Design the base of a 29 kg floor cleaning robot, 3,000 a year, that slides over sills and is washed from below. Positions are (x rearward from the drive axle, y to the right from the centreline), heights from the floor; the belly lies at 27 mm.

- Steel frame plate: underside at 140, screwed at (-167, ±166) and (59, ±80).
- Battery, 3.6 kg, 104 x 192 x 108, rear groove at y 50, from below: x -62 to 42.
- Caster: seat at height 62, (-229, 0), sweeping 73 across.
- Brush motors: faces at 46, (-242, ±152).
- Wheels and arms pass the floor at x -85 to 62, |y| 113 to 186.
- Sweep head: x -182 to -68, |y| up to 120; its hanger screws on at (-190, ±38).
- M4 screws: mast (-238, ±66 and ±102), bulkhead (-196, ±60 and ±130).
- Cliff sensors: (-272, ±60), (-132, ±158), (58, ±99).
- Obstacle sensors: front corners, heights 80 to 104.
- Side shells: height 50, (-99, ±184).
- A removable rear module leans on the end at x 72.
- Battery plug: under the frame plate, through the well's front wall at y -29 to -15, from height 123.5 up.
- Battery cover: screwed on from below at (-52, ±107) and (32, ±107).
- Fan: M4 screw at (-150, -121).
- Rubber buffers under the wheel arms: M4 screws at (-107, ±164).
- Drain tubes, 6 mm: through the floor at (-73.5, -66) and (-212, 166).

One part has to place more than a dozen neighbours and survive sills, so I mould it in PA6-GF30: stiff, tough, and with every seat formed in one shot.

The floor is 3 mm thick. Its edge slopes up from 27 to 37.5 mm over about 20 mm, so a sill of that height lifts the nose and does not catch a square edge. It still stops the robot: the caster's axle lies 4 mm below the belly, so its wheel jams against such a sill. The robot crosses only sills well below that axle, at 23 mm, which the caster can climb. Four hollow towers carry the frame plate. They are cored from below to keep the walls even, with a screw boss inside each top.

The battery well has walls that rise to the frame plate and thin from about 4 to 2 mm on the way, for draft, and a rib in its rear wall that lets a grooved pack in one way round only. Domes sink the caster and the brush motors above the belly. The floor is cut away for the wheels and the sweep head. On the right, these two openings run into one. A strip only 1 mm wide would stand between them, at x -79 to -71 and y 112 to 113, too weak to tie the floor's front to its rear, and it would crack. The steel frame plate, on its towers, ties front and rear.

Two upright walls at the front corners hold obstacle sensors. Most inside corners in the floor have a 1.2 mm radius, because glass-filled nylon cracks from sharp ones. The feet of the two rear towers and the four battery cover bosses stand only 1.3 and 1.6 mm from the battery well, too close for two such radii, so they and the well's foot have 0.6 mm.

CAD program (build123d, mm):

```python
"""Chassis. It faces -x, with its right side at +y. The drive axle lies at x -14, so each x here is 14 less than in the brief."""

import math
from build123d import *

FAR = 600
DRAFT = 1
RIB_DRAFT = 0.6
COVE, SMALL_COVE = 1.7, 1.2                    # radii of the mouldings' inside corners, about half the wall
TIGHT_COVE = 0.6                               # round the battery well, and the towers and bosses that stand close to it
SIDES = (-1, 1)                                # left, right
CLEAR = {2: 2.4, 3: 3.4, 4: 4.5, 5: 5.5, 2.9: 3.2, 3.5: 3.9, 4.2: 4.6}
PILOT = {2.9: 2.4, 3.5: 2.9, 4.2: 3.5}         # thread-forming screws
WASTE_TUBE = 6


def pairs(*spots):
    """Each spot (x, y) and its image on the other side."""
    return [(x, side * y) for x, y in spots for side in SIDES]


HALF, NOSE_X, TAIL_X = 198.5, -321.5, 198.5
BOW_R, CORNER_R, TAIL_R = 850, 82, 172
CORNER_X, CORNER_Y = -231, HALF - CORNER_R
GAP_X = -214
NOSE_RIM_X = -208
NOSE_RIM_Z = 38.2
WELL_OUTFALL = (-226, 166)
LOWER_TAB = (-113, 184)
LOWER_TAB_Z = 50
BELLY_Z, FLOOR_Z, RIM_Z, CHASSIS_END = 27, 30, 40.5, 58
CHASSIS_ROWS, CHASSIS_ROOM = [(BELLY_Z, 24), (37.5, 3.6), (RIM_Z, 3.4)], [(FLOOR_Z, 25), (41, 5.6)]
FRAME_Z = 140
FRAME_T = 3
TOWERS = pairs((-181, 166), (45, 80))
FLOOR_RIB_X = (-192, -110)                     # the floor's ribs end ahead of where screws in the wheel arms swing to
BATTERY_X = (-76, 28)
BATTERY_HALF = 96
COVER_SCREWS = pairs((-66, 107), (18, 107))
BATTERY_KEY = (50, 4, 62)
MAST_SCREWS = pairs((-252, 66), (-252, 102))
BULKHEAD_SCREWS = pairs((-210, 60), (-210, 130))
NOSE_CLIFF = (-286, 60)
CLIFFS = pairs(NOSE_CLIFF, (-146, 158), (44, 99))      # ahead of the caster, ahead and outside of each tyre, and behind the axle
NOSE_POCKET, NOSE_POCKET_DEPTH, NOSE_DOTS = (-311, -298, 21), 0.8, [(-305, 0), *pairs((-301, 80))]      # in the sloping nose: from x to x, and width; pairs of dots
EYE_R, EYE_ANGLES, EYE_TOP = 68, (20, 33, 72, 100), 114
CASTER_X = -243
CASTER_WELL = 78
CASTER_ROOF = 62
BRUSH = (-256, 152)
BRUSH_SEAT = 46
MUDGUARD_Y = 114.4
DROOP_X = -120.9
BUFFER_Y = 164
SWEEP_SCREWS = pairs((-204, 38))
HEAD_PIVOT = (-185, 42)
HEAD_LIFT = 17
LEFT_SHOE_TOP = 14
FAN = (-164, -121)
PAN_DRAIN = (-87.5, -66)
DOCK_PADS = (-60, 60)


def point(axis, u, v, w):
    return Vector(*{"z": (u, v, w), "x": (w, u, v), "y": (u, w, v)}[axis])


def tan(degrees):
    return math.tan(math.radians(degrees))


def polar(r, degrees, u=0.0, v=0.0):
    return u + r * math.cos(math.radians(degrees)), v + r * math.sin(math.radians(degrees))


def rect(u0, u1, v0, v1, r=0):
    (u0, u1), (v0, v1) = sorted((u0, u1)), sorted((v0, v1))
    return [(u0, v0, r), (u1, v0, r), (u1, v1, r), (u0, v1, r)]


def both(half):
    """The corners of an outline that is symmetric in v, from those on one side."""
    return [*half, *((c[0], -c[1], *c[2:]) for c in reversed(half))]


def outline(corners, w=0.0, axis="z", inset=0.0):
    """A closed sketch through corners (u, v) or (u, v, radius), drawn in by inset."""
    spots = [Vector(*c[:2]) for c in corners]
    hand = math.copysign(1, sum(a.cross(b).Z for a, b in zip(spots, spots[1:] + spots[:1])))
    ends = []
    for k, spot in enumerate(spots):
        come, go = (spot - spots[k - 1]).normalized(), (spots[(k + 1) % len(spots)] - spot).normalized()
        spot += Vector(-come.Y - go.Y, come.X + go.X) * (hand * inset / (1 + come.dot(go)))
        r = corners[k][2] if len(corners[k]) > 2 else 0
        if r:
            r, half = max(r - inset * math.copysign(1, hand * come.cross(go).Z), 0.2), math.acos(come.dot(go)) / 2
            ends.append((spot - come * r * math.tan(half), spot + (go - come).normalized() * r * (1 / math.cos(half) - 1), spot + go * r * math.tan(half)))
        else:
            ends.append((spot,))
    ends, edges = [[point(axis, p.X, p.Y, w) for p in end] for end in ends], []
    for end, following in zip(ends, ends[1:] + ends[:1]):
        if len(end) == 3:
            edges.append(Edge.make_three_point_arc(*end))
        if (end[-1] - following[0]).length > 1e-6:
            edges.append(Edge.make_line(end[-1], following[0]))
    return Wire(edges)


def prism(corners, w0, w1, draft=0.0, axis="z", inset=0.0):
    """An outline extruded from w0 to w1; it narrows toward w1 by the draft."""
    if draft:
        return Solid.make_loft([outline(corners, w0, axis, inset), outline(corners, w1, axis, inset + abs(w1 - w0) * tan(draft))], ruled=True)
    return Solid.extrude(Face(outline(corners, w0, axis, inset)), point(axis, 0, 0, w1 - w0))


def block(u0, u1, v0, v1, w0, w1, r=0, draft=0.0, axis="z"):
    return prism(rect(u0, u1, v0, v1, r), w0, w1, draft, axis)


def peg(u, v, w0, w1, d, draft=0.0, axis="z"):
    """A round boss, pin or hole of diameter d at w0."""
    seat, high = Plane(point(axis, u, v, w0), z_dir=point(axis, 0, 0, w1 - w0)), abs(w1 - w0)
    return Solid.make_cone(d / 2, d / 2 - high * tan(draft), high, seat) if draft else Solid.make_cylinder(d / 2, high, seat)


def boss(u, v, tip, root, d, axis="z"):
    """A drafted boss of diameter d at its tip."""
    return peg(u, v, tip, root, d, -RIB_DRAFT, axis)


def rib(u0, u1, v0, v1, tip, root, axis="z"):
    """A drafted rib that has these sizes at its tip."""
    return block(u0, u1, v0, v1, tip, root, draft=-RIB_DRAFT, axis=axis)


def holes(spots, w0, w1, d, axis="z"):
    return [peg(u, v, w0, w1, d, axis=axis) for u, v in spots]


def cored(spots, mouth, floor, d, axis="z"):
    """Moulded pilot holes: a tenth over d at the mouth, and drafted."""
    return [peg(u, v, mouth, floor, d + 0.1, RIB_DRAFT, axis) for u, v in spots]


def band(path, thickness):
    """The corners of a strip that has one face on the path (u, v, inside radius) and its thickness to the left."""
    spots, near, far = [Vector(*c[:2]) for c in path], [], []
    for k, spot in enumerate(spots):
        come, go = (spots[max(k, 1)] - spots[max(k, 1) - 1]).normalized(), (spots[min(k + 1, len(spots) - 1)] - spots[min(k + 1, len(spots) - 1) - 1]).normalized()
        other = spot + Vector(-come.Y - go.Y, come.X + go.X) * (thickness / (1 + come.dot(go)))
        r, left = path[k][2] if len(path[k]) > 2 else 0, come.cross(go).Z > 0
        near.append((spot.X, spot.Y, r and r + thickness * left))
        far.append((other.X, other.Y, r and r + thickness * (not left)))
    return near + far[::-1]


def grow(*features):
    add(list(features))


def cut(*features):
    add(list(features), mode=Mode.SUBTRACT)


def keep(feature):
    add(feature, mode=Mode.INTERSECT)


def corners_of(shape, hollow, where):
    """The shape's hollow or proud edges, of those whose middle meets the condition."""
    normals, found = {}, []
    for face in shape.faces():
        for edge in face.edges():
            if where(edge @ 0.5):
                normal = face.normal_at(edge @ 0.5)
                if edge in normals and normals[edge].cross(normal).dot(edge % 0.5) * (1 if hollow else -1) > 0.3:
                    found.append(edge)
                normals[edge] = normal
    return found


def cove(part, r, where=lambda p: True):
    """Rounds these inside corners of the piece that is being built."""
    fillet(corners_of(part.part, True, where), r)


def blunted(shape, r, where=lambda p: True):
    """The shape with these of its outside edges rounded; cut from a piece, it leaves round inside corners."""
    return shape.fillet(r, corners_of(shape, False, where))


def beyond(axis, w, way):
    """All that lies on one side of a plane."""
    return block(-FAR, FAR, -FAR, FAR, w, way * FAR, axis=axis)


def plan(z, inset=0.0, part="all"):
    """The plan at a height: bowed front, round corners, larger ones at the tail. The "nose" flares for draft, the "tail" is cut square ahead."""
    half, flare = HALF - inset, DRAFT * (part == "nose")
    if part == "tail":
        return outline(both([(CORNER_X - 20, HALF), (TAIL_X, HALF, TAIL_R)]), z, inset=inset)
    corner, centre_y = CORNER_R - inset, CORNER_Y - (GAP_X - CORNER_X) * tan(flare)
    meet = math.degrees(math.asin(centre_y / (BOW_R - CORNER_R)))
    centre_x = NOSE_X + BOW_R - (BOW_R - CORNER_R) * math.cos(math.radians(meet))
    a, b, side = (polar(corner, 180 - angle, centre_x, centre_y) for angle in (meet, 45, 90 - flare))
    bend = TAIL_X - TAIL_R
    edges = [Edge.make_three_point_arc((*side, z), (*b, z), (*a, z)), Edge.make_line((*side, z), (bend, side[1] + (bend - side[0]) * tan(flare), z))]
    if not flare:
        edges.append(Edge.make_three_point_arc((bend, half, z), (*polar(TAIL_R - inset, 45, bend, HALF - TAIL_R), z), (TAIL_X - inset, HALF - TAIL_R, z)))
    end = edges[-1] @ 1
    bow = Edge.make_three_point_arc((*a, z), (NOSE_X + inset, 0, z), (a[0], -a[1], z))
    return Wire([bow, *(edge.mirror(Plane.XZ) for edge in edges), Edge.make_line((end.X, -end.Y, z), end), *reversed(edges)])


def hull(rows, wall=0.0, part="all"):
    """The body through rows of (height, inset), or the room inside a wall."""
    return Solid.make_loft([plan(z, inset + wall, part) for z, inset in rows], ruled=True)


def eye_wall(side=1):
    """The line of the chassis wall that carries a corner sensor."""
    return [Vector(x, side * y) for x, y in (polar(EYE_R, 180 - angle, CORNER_X, CORNER_Y) for angle in EYE_ANGLES)]


BRUSHES, BRUSH_SCREWS = pairs(BRUSH), pairs((BRUSH[0] - 8.5, BRUSH[1]), (BRUSH[0] + 8.5, BRUSH[1]))
CLIFF_SCREWS = [(x, y + math.copysign(9, y)) for x, y in CLIFFS]
CASTER_SCREWS = pairs((CASTER_X, 17))
DROOP_BUFFERS = pairs((DROOP_X, BUFFER_Y))
SHOE_STOP_X = HEAD_PIVOT[0] + (HEAD_PIVOT[1] - LEFT_SHOE_TOP) / math.sin(math.radians(HEAD_LIFT)) - (HEAD_PIVOT[1] - BELLY_Z) / tan(HEAD_LIFT)      # this edge of the opening stops the rising head
SWEEP_OPENING = [(-196.5, -86, 2), (-184.5, -86, 2), (-184.5, -102.5, 4), (SHOE_STOP_X, -102.5, 0.5), (SHOE_STOP_X, -120, 1), (-110, -120, 4), (-110, -102.5, 2), (-93.5, -102.5, 4),
                 (-93.5, -55, 2), (-81.8, -55, 3), (-81.8, -35, 3), (-93.5, -35, 2), (-93.5, 34, 2), (-81.8, 34, 3),
                 (-81.8, 120), (-168, 120, 4), (-168, 102.5, 2), (-184.5, 102.5, 4), (-184.5, 86, 2), (-196.5, 86, 2)]      # on the right it runs into the wheel's opening


def chassis_wells(share=0.0):
    """The hollow towers and domes, from their cores (0) to their outsides (1)."""
    foot = BELLY_Z - 1 if share < 1 else BELLY_Z + 2
    dome = lambda well: blunted(well, COVE + 2.5 * share, lambda p: p.Z > FLOOR_Z)
    return [*(peg(x, y, FRAME_Z - 3 + 3 * share, foot, 13.4 + 5 * share, -0.8) for x, y in TOWERS),
            dome(peg(CASTER_X, 0, CASTER_ROOF + 3 * share, foot, CASTER_WELL + 6 * share, -2)),
            *(dome(peg(x, y, BRUSH_SEAT - 3 + 3 * share, foot, 32 + 5 * share, -4)) for x, y in BRUSHES)]


def tower_foot(x, y):
    """The round inside corner at a rear tower's foot, sunk 0.01 into floor and tower so that it joins them."""
    high = FLOOR_Z + TIGHT_COVE - 0.01
    r = 9.2 + (FRAME_Z - high) * tan(0.8) + TIGHT_COVE - 0.01
    return peg(x, y, FLOOR_Z - 1, high, 2 * r).cut(Pos(x, y, high) * Solid.make_torus(r, TIGHT_COVE))


def chassis_room(share=1.0):
    rows = [(BELLY_Z + share * (CHASSIS_ROOM[0][0] - BELLY_Z), CHASSIS_ROOM[0][1]), (CHASSIS_ROOM[1][0], CHASSIS_ROOM[1][1] - 1.5 * (1 - share))]
    return hull(rows).intersect(block(-FAR, CHASSIS_END - 3 * share, -FAR, FAR, RIM_Z + 1, 0, draft=DRAFT)).solids()[0]


def over_nose_rim():
    return block(-FAR, NOSE_RIM_X, -FAR, FAR, NOSE_RIM_Z, RIM_Z + 1, draft=-DRAFT)


def nose_marks():
    """The shallow pockets ahead of the cliff sensors, and the dots beside them."""
    (x0, x1, wide), top = NOSE_POCKET, CHASSIS_ROWS[1][0]
    floor = hull([(z + NOSE_POCKET_DEPTH, inset) for z, inset in CHASSIS_ROWS[:2]])
    marks = [*(block(x0, x1, y - wide / 2, y + wide / 2, BELLY_Z, top, 1) for _, y in pairs(NOSE_CLIFF)), *holes([(x, y + side) for x, y in NOSE_DOTS for side in SIDES], BELLY_Z, top, 1)]
    return [mark.cut(floor) for mark in marks]


def eye_sensor_place(side):
    """On the wall's front facet, nearer the ridge than its other end, with x outward."""
    a, b = eye_wall(side)[1:3]
    return Plane(b + (a - b) * 0.36 + Vector(0, 0, 80), x_dir=((b - a).Y * -side, (b - a).X * side, 0), z_dir=(0, 0, 1)).location


x0, x1 = BATTERY_X
with BuildPart() as part:
    grow(hull([(BELLY_Z, CHASSIS_ROWS[0][1]), CHASSIS_ROWS[1], (FRAME_Z + 1, 1)]))
    with BuildPart(mode=Mode.SUBTRACT):
        grow(blunted(chassis_room(), SMALL_COVE, lambda p: p.Z < FLOOR_Z + 0.1 and p.X > CHASSIS_END - 4), beyond("z", RIM_Z, 1), over_nose_rim())
        cut(*chassis_wells(1))
        cut(*(tower_foot(x, y) for x, y in TOWERS[2:]))
        cut(block(x0 - 3.8, x1 + 3.8, -BATTERY_HALF - 3.8, BATTERY_HALF + 3.8, FRAME_Z, BELLY_Z, 7, -RIB_DRAFT).cut(beyond("z", BELLY_Z + 0.5, -1)))
        cut(*(prism(band([tuple(p)[:2] for p in eye_wall(side)][::-side], 3.6), FLOOR_Z, EYE_TOP, RIB_DRAFT) for side in SIDES))
        cut(*(boss(x, y, FLOOR_Z + 11, BELLY_Z, 8.6) for x, y in COVER_SCREWS + SWEEP_SCREWS), *(boss(x, y, LOWER_TAB_Z, BELLY_Z, 7.2) for x, y in pairs(LOWER_TAB)))
        cut(*(rib(*FLOOR_RIB_X, y - 0.8, y + 0.8, FLOOR_Z + 16, BELLY_Z) for y in (-146, 146)))
    keep(block(-FAR, CHASSIS_END, -FAR, FAR, FRAME_Z + 2, 0, draft=RIB_DRAFT).fuse(block(-FAR, CHASSIS_END - 2, -FAR, FAR, 0, FRAME_Z + 2)))
    cove(part, SMALL_COVE, lambda p: abs(p.Z - FLOOR_Z) < 0.1 and abs(p.Y) < BATTERY_HALF + 6 and CORNER_X < p.X < x0 - 6)
    cove(part, TIGHT_COVE, lambda p: abs(p.Z - FLOOR_Z) < 0.1 and abs(p.Y) < BATTERY_HALF + 16 and x0 - 6 < p.X < x1 + 5.5)
    cut(*chassis_wells(), *nose_marks())
    grow(*(block(CHASSIS_END - 2.5, CHASSIS_END, y - 6, y + 6, RIM_Z, 34, draft=RIB_DRAFT) for y in DOCK_PADS))
    grow(*(peg(x, y, FRAME_Z - 13, FRAME_Z - 2, 8.4, -RIB_DRAFT) for x, y in TOWERS))
    cut(block(x0 - 0.8, x1 + 0.8, -BATTERY_HALF - 0.8, BATTERY_HALF + 0.8, BELLY_Z, FRAME_Z, 4, -RIB_DRAFT), prism(SWEEP_OPENING, BELLY_Z, FLOOR_Z + SMALL_COVE),
        *(block(-99, 48, side * (MUDGUARD_Y - 1.4), side * 186, BELLY_Z, RIM_Z, 6, -DRAFT) for side in SIDES))
    grow(rib(x1 + 1 - BATTERY_KEY[1], x1 + 2, BATTERY_KEY[0] - 1, BATTERY_KEY[0] + 1, BATTERY_KEY[2], BELLY_Z))
    cut(prism([(CHASSIS_END - 2 * FRAME_T - 0.5, FRAME_Z), (CHASSIS_END, FRAME_Z - 2 * FRAME_T - 0.5), (CHASSIS_END, FRAME_Z)], -HALF, HALF, axis="y"))
    cut(block(x0 - 6, x0, -32, -12, 120, FRAME_Z, draft=-DRAFT), *(eye_sensor_place(side) * block(-12, 4, -11.1, 11.1, 0, 40, draft=-RIB_DRAFT) for side in SIDES))
    cut(*cored(TOWERS, FRAME_Z, FRAME_Z - 13, PILOT[4.2]), *holes(COVER_SCREWS + SWEEP_SCREWS, BELLY_Z, FLOOR_Z + 11, PILOT[4.2]), *cored(pairs(LOWER_TAB), LOWER_TAB_Z, 35.5, PILOT[3.5]),
        *holes(MAST_SCREWS + BULKHEAD_SCREWS + DROOP_BUFFERS + [FAN], BELLY_Z, FLOOR_Z, CLEAR[4]), *holes(CLIFF_SCREWS, BELLY_Z, FLOOR_Z, CLEAR[3]), *holes(CLIFFS, BELLY_Z, FLOOR_Z, 8),
        *holes([PAN_DRAIN, WELL_OUTFALL], BELLY_Z, FLOOR_Z, WASTE_TUBE + 0.2), *holes(BRUSH_SCREWS, BRUSH_SEAT - 3, BRUSH_SEAT, CLEAR[3]), *holes(BRUSHES, BRUSH_SEAT - 3, BRUSH_SEAT, 7.3),
        *holes(CASTER_SCREWS, CASTER_ROOF, CASTER_ROOF + 3, CLEAR[4]), peg(CASTER_X, 0, CASTER_ROOF, CASTER_ROOF + 3, 16.4))
    cove(part, SMALL_COVE, lambda p: NOSE_POCKET[1] + 0.5 < p.X < x0 - 20 and abs(p.Y) < LOWER_TAB[1] + 2 and FLOOR_Z - 0.1 < p.Z < RIM_Z)

result = part.part
```
